We need the lever that turns a door closer's shaft. Take the shaft's shoulder as height zero, with heights away from the body.

At the shaft end there is a 9 mm square, 4.8 mm high, standing on the shoulder. An M5 screw with a 15 mm washer clamps the lever down. A steel rim 29.3 mm across lies 1 mm below the shoulder and must not be touched.

The elbow pin is 196 mm away. Its tail passes through the lever and is peened over a washer on the body side, which swells it to 5.3 mm to fill its hole; its shoulder rests on the lever's far face at height 8 mm.

The forearm pulls or pushes on that pin at height 18 mm with up to 820 N, almost along the lever, while the lever passes 24 N m to the shaft. Plan on 100,000 a year, used indoors and in full view.

Because the forearm acts well above the lever, the load bends it flatwise as well as edgewise. Beside the hub, where the bar is 18 mm wide, 820 N at 15.5 mm gives about 170 MPa flatwise. The 24 N m adds about 80 MPa edgewise and the direct load 9 MPa. That is 260 MPa in a 5 mm bar of S355, which yields at 355. A 4 mm bar would reach about 385 MPa.

At 5 mm it is also 0.2 mm thicker than the square is high, so the screw clamps it firmly to the shoulder. Ordinary hot-rolled strip can run about 0.25 mm thin, which would land the washer on the square instead, so the strip is ordered at 4.95 to 5.15 mm. A 3 mm crank between 22 and 54 mm from the shaft brings the far face to the 8 mm the pin needs. The bends have an inside radius of 8 mm, gentle enough for this steel.

The hub widens to 24 mm round its 9.1 mm square hole. The lever is stamped in a progressive die, the square broached for a close fit, then it is tumbled, and painted with both holes plugged: a powder coat of 0.06 mm a face would close the square to 8.98 mm, and it would not go on the shaft.

CAD program (CadQuery, mm):

```python
"""Main arm."""

import math
import cadquery as cq

ARM_L, ARM_W, ARM_TIP, ARM_TIP_R = 196, 18, 9.5, 17
ARM_T, ARM_HUB_D, ARM_SQUARE, ARM_SQUARE_R = 5, 24, 9.1, 0.5
CRANK_AT, CRANK, CRANK_R = (22, 54), 3, 8
TAIL_D = 5.3


def outline(corners):
    """A face through corners (x, y) or (x, y, radius)."""
    points = [c[:2] for c in corners]
    face = cq.Sketch().polygon(points + points[:1])
    for x, y, *radius in corners:
        if radius:
            face = face.vertices(cq.selectors.NearestToPointSelector((x, y, 0))).fillet(*radius).reset()
    return face


ARM_OUTLINE = [(-ARM_HUB_D / 2, -ARM_HUB_D / 2, 11.5), (6, -ARM_HUB_D / 2, 8), (16, -ARM_W / 2, 8), (ARM_L + ARM_TIP - 2.5, -ARM_W / 2, 1),
               (ARM_L + ARM_TIP + 1.1, 0, ARM_TIP_R), (ARM_L + ARM_TIP - 2.5, ARM_W / 2, 1), (16, ARM_W / 2, 8), (6, ARM_HUB_D / 2, 8), (-ARM_HUB_D / 2, ARM_HUB_D / 2, 11.5)]

shift = ARM_T * math.tan(math.atan2(CRANK, CRANK_AT[1] - CRANK_AT[0]) / 2)
side = outline([(-ARM_HUB_D, 0), (CRANK_AT[0], 0, CRANK_R + ARM_T), (CRANK_AT[1], CRANK, CRANK_R), (2 * ARM_L, CRANK), (2 * ARM_L, CRANK + ARM_T),
                (CRANK_AT[1] - shift, CRANK + ARM_T, CRANK_R + ARM_T), (CRANK_AT[0] - shift, ARM_T, CRANK_R), (-ARM_HUB_D, ARM_T)])
arm = cq.Workplane("XZ").placeSketch(side).extrude(ARM_HUB_D, both=True)
arm = arm.intersect(cq.Workplane("XY").placeSketch(outline(ARM_OUTLINE)).extrude(CRANK + ARM_T))

square = cq.Workplane("XY").rect(ARM_SQUARE, ARM_SQUARE).extrude(CRANK + ARM_T).edges("|Z").fillet(ARM_SQUARE_R)
tail = cq.Workplane("XY").center(ARM_L, 0).circle(TAIL_D / 2).extrude(CRANK + ARM_T)

result = arm.cut(square).cut(tail)
```
